- z = 0 is the shield's rear face, +z rearward; x, y from the motor's axis, mm
- Job: keep water and knocks off a servo motor's encoder, and carry its lead outlet
- Shield: spigot 48 across, 3 high, with a 1 mm O-ring; 2 mm dowel at (12.7, -27.6), 2.25 proud
- M2.5 screws at (16.5, -27), (27, 16.5), (16.5, 27), (-27, -16.5)
- Keep clear: screw heads 5.5 across, 3 high, at (-16.5, -27), (27, -16.5), (-27, 16.5); drivers 8.5 across at (±24.75, ±24.75)
- Inside: board 42 across, parts up to z = 11.85, then a 42 x 0.5 steel disc
- Outlet: base 19.6 x 14 centred at x = -9.8, z = 7.5, on a face at y = 30.5; M2 screws at x ±7.6, z ±4.6 from its centre; 6 mm hole for the lead
- IP65, 93 °C, tugs on the lead; at most 18 high
- Yearly need: 100,000

A round cap with a square foot answers the odd list of things to avoid. I die-cast it in A380, since lugs, pad and dome then come in one shot, with 1.5° of draft outside and 3° inside.

The foot's round part is 53.8 mm across. That leaves about 2.1 mm of wall outside the O-ring's room, the thinnest ring in the part. The ceiling is 2 mm thick at z = 13, which clears the board's parts and the steel disc, for 15 mm overall. The seat is 3.5 mm deep over a 3 mm spigot, so the cover lands on its face and not on the spigot's end.

The foot's lugs are 4.5 mm thick and stop at 13 mm on one side, beside the shield's screw heads. The outlet's pad is milled flat at y = 30.5 for its seal and ends at x = -20, half a millimetre from the driver. The lead's hole is cast undersize with a side core, then drilled.

The model, in OpenSCAD:

```openscad
/*
Encoder cover.

Here z counts from the motor's mounting face, so the shield's rear face, the brief's z = 0, lies at z = 66.
*/

$fn = 96;
ROUND_FN = 180;     // facets of the large turned faces
ARC_STEPS = 12;
eps = 0.01;

FRAME = 60;
SHIELD_END = 66;
FOOT_END = 70.5;
LENGTH = 81;
FLAT_W = 40;
LUG_R = 1.5;
CREASE_R = 0.8;
TIE_ALONG = 16.5;
TIE_OUT = 27;
COVER_D = 53.2;
COVER_EDGE_R = 1.5;
FOOT_D = 53.8;
FOOT_NOTCH = 13;
STOCK = 0.3;
OUTER_DRAFT = 1.5;
INNER_DRAFT = 3;
CAST_R = 0.8;
LEAD_IN = 0.4;
SPIGOT_L = 3.5;
GLAND_DEPTH = 0.8;
GLAND_W = 1.4;
COVER_SEAT_D = 48;
COVER_ROOM_D = 47.2;
COVER_TOP = 2;
DOWEL_AT = [12.7, -27.6];
DOWEL_HOLE_D = 2.1;
DOWEL_HOLE_DEPTH = 3;
PITCH = 0.4;        // M2
CLEARANCE = 2.9;    // M2.5
DRILL_POINT = 140;
ELBOW_X = -9.8;
ELBOW_Z = 73.5;
PAD_Y = 30.5;
PAD_T = 6.5;
LEAD_HOLE_D = 6;    // the pad ends at the corner recess, clear of the mounting screw's tool
ELBOW_W = 19.6;
ELBOW_SCREW_D = 2;
ELBOW_SCREW_X = 7.6;
ELBOW_SCREW_Y = 4.6;
ELBOW_SCREW_DEPTH = 4.2;
PAD_EDGE_R = 0.6;
HALF = FRAME / 2;

COVER_TIES = [
    [TIE_ALONG, -TIE_OUT],
    [TIE_OUT, TIE_ALONG],
    [TIE_ALONG, TIE_OUT],
    [-TIE_OUT, -TIE_ALONG]
];

mouth = SHIELD_END - STOCK;
ceiling = LENGTH - COVER_TOP;
seat_end = SHIELD_END + SPIGOT_L;

function lean(height, angle) = height * tan(angle);

// An outline is a list of arcs [x, y, radius, from, to]. The angles are those
// of the outward normal; a negative radius makes an inner corner.
function outline(arcs, inset = 0) = [
    for (a = arcs, i = [0 : ARC_STEPS])
        let (t = a[3] + (a[4] - a[3]) * i / ARC_STEPS)
        [a[0], a[1]] + (a[2] - inset) * [cos(t), sin(t)]
];

function turned(arcs, turn) = [
    for (a = arcs) [
        a[0] * cos(turn) - a[1] * sin(turn),
        a[0] * sin(turn) + a[1] * cos(turn),
        a[2], a[3] + turn, a[4] + turn
    ]
];

// The outline extruded upward, its walls leaning inward
module drafted(arcs, height, angle) {
    low = outline(arcs);
    high = outline(arcs, lean(height, angle));
    n = len(low);
    polyhedron(
        points = concat(
            [for (p = low) [p[0], p[1], 0]],
            [for (p = high) [p[0], p[1], height]]
        ),
        faces = concat(
            [[for (i = [0 : n - 1]) i]],
            [[for (i = [n - 1 : -1 : 0]) n + i]],
            [for (i = [0 : n - 1]) [i, n + i, n + (i + 1) % n]],
            [for (i = [0 : n - 1]) [i, n + (i + 1) % n, (i + 1) % n]]
        )
    );
}

// A drafted round body from z1 up to z2, its top edge rounded
module drafted_round(r1, r2, z1, z2, edge_r, angle) {
    x = r2 - edge_r * (1 - sin(angle)) / cos(angle);
    rotate_extrude($fn = ROUND_FN)
        polygon(concat(
            [[0, z1], [r1, z1]],
            outline([[x, z2 - edge_r, edge_r, angle, 90]]),
            [[0, z2]]
        ));
}

// The room of a blind thread, from z = 0 downward
module tapped_hole(size, depth) {
    core = (size - PITCH) / 2;
    deep = depth + 2 * PITCH;
    point = lean(core, 90 - DRILL_POINT / 2);
    rotate_extrude()
        polygon([
            [0, eps], [size / 2, eps], [size / 2, -depth],
            [core, -depth], [core, -deep], [0, -deep - point]
        ]);
}

// The foot's corner between one lug that ends at x = a and the next that ends at y = -b
function foot_corner(a, b) =
    let (
        reach = FOOT_D / 2 + CREASE_R,
        u = -acos((a + CREASE_R) / reach),
        v = -asin((b + CREASE_R) / reach),
        step = (v - u) / ARC_STEPS
    )
    concat(
        [[a - LUG_R, -HALF + LUG_R, LUG_R, -90, 0]],
        u < v
            ? [
                [reach * cos(u), reach * sin(u), -CREASE_R, 0, u],
                [0, 0, FOOT_D / 2, u + step, v - step],
                [reach * cos(v), reach * sin(v), -CREASE_R, v, -90]
            ]
            : [[a + CREASE_R, -b - CREASE_R, -CREASE_R, 0, -90]],
        [[HALF - LUG_R, -b + LUG_R, LUG_R, -90, 0]]
    );

module foot() {
    drafted(concat(
        foot_corner(FLAT_W / 2, FOOT_NOTCH),
        turned(foot_corner(FLAT_W / 2, FLAT_W / 2), 90),
        turned(foot_corner(FOOT_NOTCH, FOOT_NOTCH), 180),
        turned(foot_corner(FLAT_W / 2, FOOT_NOTCH), 270)
    ), FOOT_END - mouth, OUTER_DRAFT);
}

// Pad for the encoder elbow
module elbow_pad() {
    top = PAD_Y + STOCK + lean(LENGTH - mouth, OUTER_DRAFT);
    edge = ELBOW_X - ELBOW_W / 2 - 0.4;
    web = ELBOW_X - LEAD_HOLE_D / 2 - COVER_TOP;
    back = PAD_Y - PAD_T;
    r = PAD_EDGE_R;
    drafted([
        [FOOT_NOTCH - r, HALF / 2 + r, r, -90, 0],
        [FOOT_NOTCH - r, top - r, r, 0, 90],
        [edge + r, top - r, r, 90, 180],
        [edge + LUG_R, back + LUG_R, LUG_R, 180, 270],
        [web - CAST_R, back - CAST_R, -CAST_R, 270, 180],
        [web + r, HALF / 2 + r, r, 180, 270]
    ], LENGTH - mouth - 0.3, OUTER_DRAFT);
}

module cover_casting() {
    difference() {
        union() {
            translate([0, 0, mouth]) {
                foot();
                elbow_pad();
            }
            drafted_round(COVER_D / 2, COVER_D / 2 - lean(LENGTH - mouth, OUTER_DRAFT),
                          mouth, LENGTH, COVER_EDGE_R, OUTER_DRAFT);
        }
        drafted_round(COVER_ROOM_D / 2 + lean(seat_end - mouth + eps, INNER_DRAFT),
                      COVER_ROOM_D / 2 - lean(ceiling - seat_end, INNER_DRAFT),
                      mouth - eps, ceiling, 2 * CAST_R, INNER_DRAFT);
    }
}

// O-ring room and seat for the shield's spigot
module cover_turning() {
    seat = COVER_SEAT_D / 2;
    room = seat + GLAND_DEPTH;
    edge = LEAD_IN * 0.75;
    rotate_extrude($fn = ROUND_FN)
        polygon([
            [0, SHIELD_END - 1], [FRAME, SHIELD_END - 1], [FRAME, SHIELD_END],
            [room + edge, SHIELD_END], [room, SHIELD_END + edge],
            [room, SHIELD_END + GLAND_W], [seat + edge, SHIELD_END + GLAND_W],
            [seat, SHIELD_END + GLAND_W + edge], [seat, seat_end], [0, seat_end]
        ]);
}

difference() {
    cover_casting();
    cover_turning();

    // Elbow's face
    translate([-FRAME, PAD_Y, 0])
        cube([2 * FRAME, FRAME, 2 * LENGTH]);

    for (p = COVER_TIES)
        translate([p[0], p[1], SHIELD_END - 2])
            cylinder(d = CLEARANCE, h = FOOT_END - SHIELD_END + 4);

    translate([DOWEL_AT[0], DOWEL_AT[1], SHIELD_END - 2])
        cylinder(d = DOWEL_HOLE_D, h = DOWEL_HOLE_DEPTH + 2);

    translate([ELBOW_X, PAD_Y, ELBOW_Z])
        rotate([-90, 0, 0]) {
            for (i = [-1, 1], j = [-1, 1])
                translate([i * ELBOW_SCREW_X, j * ELBOW_SCREW_Y, 0])
                    tapped_hole(ELBOW_SCREW_D, ELBOW_SCREW_DEPTH);
            translate([0, 0, -HALF / 2])
                cylinder(d = LEAD_HOLE_D, h = HALF / 2 + 1);
        }
}
```
